This frame carries one solar panel of a satellite and receives the motor torque that opens it and three others. One a year.

Datum: middle of the hinge axis, x along it. With the panel folded, "down" runs along it and "out" away from the body.
- Room: x ±41.5, 218 down, 15 out. The body's face is 8.5 out.
- Cell board, 73.6 x 198 x 1, from 11 down, outer face 12.5 out; it grows differently with heat.
- Two carbon strips, 1.5 x 4 x 190, are available as stiffeners.
- Hinge pins, 2.9 mm; fixed lug at x = 21 to 24; ears beyond ±37.
- Bevel gears with 7 mm hexagon shanks, 5 long, seat at x = ±32.5 and are set in angle at assembly.
- Drive gear, 7 mm hexagon bore, at x = -20 to -14, with a 4.5 mm bush in its end. Peak torque 0.64 N m.
- A stop at x = -32.5 to -28.5, 7.5 to 11.5 inward and 1 below the axis, ends travel at 135°.
- Panel mass 75 g.

Arms, gear seats and a 210 mm frame in one piece, made once, call for sintering in PA12. The plastic is limp, so each 3.4 mm stile has a slot for a carbon strip. Held level, the panel's own weight would bend plain stiles by over 5 mm at the tip; with the strips it is about 0.4 mm.

Torque enters by a hexagon, 6.9 across, under the drive gear. Around the bush's bore its wall is 1.15 mm, and 0.64 N m shears it at about 12 MPa.

The two arms leave room for lug and ears. Their hexagon sockets are 7.2 wide, so the bevel gears can turn a little, be timed, and then be potted through 1.2 mm holes. A heel on the left arm, 10.5 long, lands on the stop at 135°.

The board slides under small lugs on the stiles, which hold it flat but let it grow lengthwise. Rungs cross the frame on the board's outer side. The outer face is 14.5 out.

The part in CadQuery (millimetres):

```python
"""Driven frame."""

import math
import cadquery as cq

RAIL = 8.5
PLAY = 0.2  # between sintered pieces
BOND = 0.1  # on the diameter of a bonded seat
ARRAY_PAD, JOINT_RELIEF = 2.5, (8, 3.6, 1)
OPEN = 135
E_CLIP_OD = 6
E_SLOT = 1
LEFT_CLIP = -25.8
ARM_X, LEFT_ARM, RIGHT_ARM, ARM_R = 32.5, 10.5, 7.5, 7
KNUCKLE_D, KNUCKLE_BORE = 13, 3.6
HEEL_L = 10.5
HEEL_DROP = 1
HEEL_TIP = 1.5
HEEL_T = 5
MITRE_Z = 12
HEX = 7
HEX_L = 5
BUSH_D = 4.5
BUSH_L = 3
POTTING_D = 1.2
GEAR_W = 6
GEAR_X = -20
PANEL_W, PANEL_END, PANEL_ROOT, PANEL_IN, PANEL_OUT = 81, 217.5, 8, 9, 14.5  # folded, they stand 6 above the rails, where the standard allows 6.5
SNUBBER_L, SNUBBER_AT, STILE_IN = 3, 205, 9.4
STRIP_W = 1.5
STRIP_L = 190
STRIP_FROM = 14
STRIP_OUT = 13.6
STRIP_BED = 0.15
HAUNCH_W, HAUNCH_TO = 1.8, 26  # the stile is wider until the strip has taken over its load
STILE, RUNG, TIP_BAR, ROOT_PLATE, LEAD_NOTCH = 3.4, 4.5, 5, 16.5, 7
GRIP_T = 2.1
ARRAY_T = 1
ARRAY_FROM = 11
ARRAY_OUT = 12.5
KEEP_AT = (HAUNCH_TO + 1, 63.5, 163.5, 207.5)
KEEP_W = 2
KEEP_T = 1
KEEP_REACH = 1.8
SOLAR_FIRST = 38.5
SOLAR_PITCH = 50
SOLAR_COUNT = 4
INSIDE = PANEL_W / 2 - STILE


def panel(out):
    """The panel's plane at a distance out from the hinge axis."""
    return cq.Workplane("XZ", origin=(0, -out, 0))


def across_hinge(x):
    """The plane square to the hinge axis at x."""
    return cq.Workplane("YZ", origin=(x, 0, 0))


def span(x0, x1, y0, y1, start, end):
    """A block on a rectangle between two corners, from one distance out to another."""
    return panel(start).center((x0 + x1) / 2, (y0 + y1) / 2).rect(abs(x1 - x0), abs(y1 - y0)).extrude(end - start)


def hexagon(plane, across):
    """A hexagon of a width across flats, with a corner on the plane's x axis."""
    return plane.polygon(6, across / math.cos(math.pi / 6))


def opened(body):
    """Directions of the open pose, in a panel's own frame."""
    return body.rotate((0, 0, 0), (1, 0, 0), OPEN)


edge, knuckle = PANEL_W / 2, LEFT_ARM - ARM_X

frame = span(-edge, edge, -PANEL_ROOT, -PANEL_END, PANEL_IN, PANEL_OUT).cut(
    span(-INSIDE, INSIDE, PLAY - ARRAY_FROM, -PANEL_END, PANEL_IN, PANEL_OUT)
)
for a in (1, -1):
    frame = frame.union(span(a * INSIDE, a * edge, -SNUBBER_AT, -SNUBBER_AT - SNUBBER_L, PANEL_IN, RAIL))

# room for the panel to bow
frame = frame.cut(span(-edge, edge, -HAUNCH_TO, -SNUBBER_AT, PANEL_IN, STILE_IN))

# slots of the carbon strips
frame = frame.cut(
    panel(PANEL_IN)
    .center(0, -STRIP_FROM - STRIP_L / 2)
    .rarray(PANEL_W - STILE, 1, 2, 1)
    .rect(STRIP_W + 2 * STRIP_BED, STRIP_L + 2 * STRIP_BED)
    .extrude(STRIP_OUT - PANEL_IN)
)

# blocks that lead the stiles' load into the arms
for a in (1, -1):
    frame = frame.union(span(a * ARM_X, a * INSIDE, -PANEL_ROOT, -ROOT_PLATE, PANEL_IN, PANEL_OUT))
    frame = frame.union(span(a * (INSIDE - HAUNCH_W), a * INSIDE, -ROOT_PLATE, -HAUNCH_TO, PANEL_IN, PANEL_OUT))

# the board's lugs; at the tip it has a pair on each face
for out, downs in ((ARRAY_OUT - ARRAY_T - BOND - KEEP_T, KEEP_AT), (ARRAY_OUT, KEEP_AT[-1:])):
    lugs = (
        panel(out)
        .pushPoints([(a * (INSIDE + KEEP_W / 2), -down) for a in (1, -1) for down in downs])
        .slot2D(2 * KEEP_REACH + KEEP_W, KEEP_W)
        .extrude(KEEP_T)
        .intersect(span(-INSIDE, INSIDE, 0, -PANEL_END, out, out + KEEP_T))
    )
    frame = frame.union(lugs)

# seat of the lead's clamp
frame = frame.cut(span(-LEAD_NOTCH / 2, LEAD_NOTCH / 2, -PANEL_ROOT, -ARRAY_FROM, PANEL_IN, PANEL_IN + GRIP_T))

# root plate, rungs and tip bar lie on the outer side
rungs = (
    panel(ARRAY_OUT)
    .center(0, -SOLAR_FIRST - SOLAR_PITCH * (SOLAR_COUNT - 1) / 2)
    .rarray(1, SOLAR_PITCH, 1, SOLAR_COUNT - 1)
    .rect(2 * INSIDE, RUNG)
    .extrude(PANEL_OUT - ARRAY_OUT)
)
frame = (
    frame.union(span(-INSIDE, INSIDE, -PANEL_ROOT, -ROOT_PLATE, ARRAY_OUT, PANEL_OUT))
    .union(span(-INSIDE, INSIDE, TIP_BAR - PANEL_END, -PANEL_END, ARRAY_OUT, PANEL_OUT))
    .union(rungs)
)

# room for the lead's solder joints
frame = frame.cut(
    panel(ARRAY_OUT).center(0, -ARRAY_FROM - ARRAY_PAD).rect(*JOINT_RELIEF[:2]).extrude(JOINT_RELIEF[2])
)

# the root corners are mitred to pass the neighbours
for x in (-edge, ARM_X):
    frame = frame.cut(
        across_hinge(x)
        .polyline([(-PANEL_IN, -PANEL_ROOT), (-PANEL_OUT, -PANEL_ROOT), (-PANEL_OUT, PANEL_IN - PANEL_OUT - PANEL_ROOT)])
        .close()
        .extrude(edge - ARM_X)
    )

# arms: tangents from the root to a round about the hinge axis
root = [(-PANEL_OUT, -PANEL_ROOT), (-PANEL_OUT, -PANEL_ROOT - 1), (-PANEL_IN, -PANEL_ROOT - 1)]
start, end = [math.atan2(p[1], p[0]) + a * math.acos(ARM_R / math.hypot(*p)) for p, a in ((root[2], 1), (root[0], -1))]
sweep = (end - start) % (2 * math.pi)
arc = [(ARM_R * math.cos(t), ARM_R * math.sin(t)) for t in (start, start + sweep / 2, start + sweep)]
for x, width in ((-ARM_X, LEFT_ARM), (ARM_X - RIGHT_ARM, RIGHT_ARM)):
    frame = frame.union(
        across_hinge(x)
        .moveTo(*root[0])
        .lineTo(*root[1])
        .lineTo(*root[2])
        .lineTo(*arc[0])
        .threePointArc(arc[1], arc[2])
        .close()
        .extrude(width)
    )

# heel that lands on the stop
heel = (
    across_hinge(-ARM_X)
    .polyline([(0, -HEEL_DROP), (HEEL_L, -HEEL_DROP), (HEEL_L, HEEL_TIP), (ARM_R - 2, HEEL_T), (0, HEEL_T)])
    .close()
    .extrude(LEFT_ARM)
)
frame = frame.union(opened(heel))
frame = frame.union(across_hinge(knuckle).circle(KNUCKLE_D / 2).extrude(GEAR_X - knuckle))

# the drive gear sits on a hexagon, with a bush in its end
frame = frame.union(opened(hexagon(across_hinge(GEAR_X), HEX - PLAY / 2).extrude(GEAR_W)))
frame = frame.cut(across_hinge(GEAR_X + GEAR_W).circle((BUSH_D + BOND) / 2).extrude(-BUSH_L - PLAY))
frame = frame.cut(across_hinge(0).circle(KNUCKLE_BORE / 2).extrude(ARM_X, both=True))

# slot for the pin's clip
clip = (
    across_hinge(LEFT_CLIP)
    .center(-ARM_R / 2, 0)
    .slot2D(ARM_R + E_CLIP_OD + 2 * PLAY, E_CLIP_OD + 2 * PLAY)
    .extrude(E_SLOT / 2, both=True)
)
frame = frame.cut(opened(clip))

# hexagonal seats of the mitre gears, the left one turned by half a tooth
for a, turn in ((1, 0), (-1, -180 / MITRE_Z)):
    seat = hexagon(across_hinge(a * ARM_X).transformed(rotate=(0, 0, turn)), HEX + PLAY).extrude(-a * (HEX_L + PLAY))
    frame = frame.cut(opened(seat))

# the mitre gears are potted through these, once they are timed
potting = (
    panel(0)
    .pushPoints([(a * (ARM_X - HEX_L / 2), 0) for a in (1, -1)])
    .circle(POTTING_D / 2)
    .extrude(ARM_R + 1)
)
frame = frame.cut(opened(potting))

result = frame
```
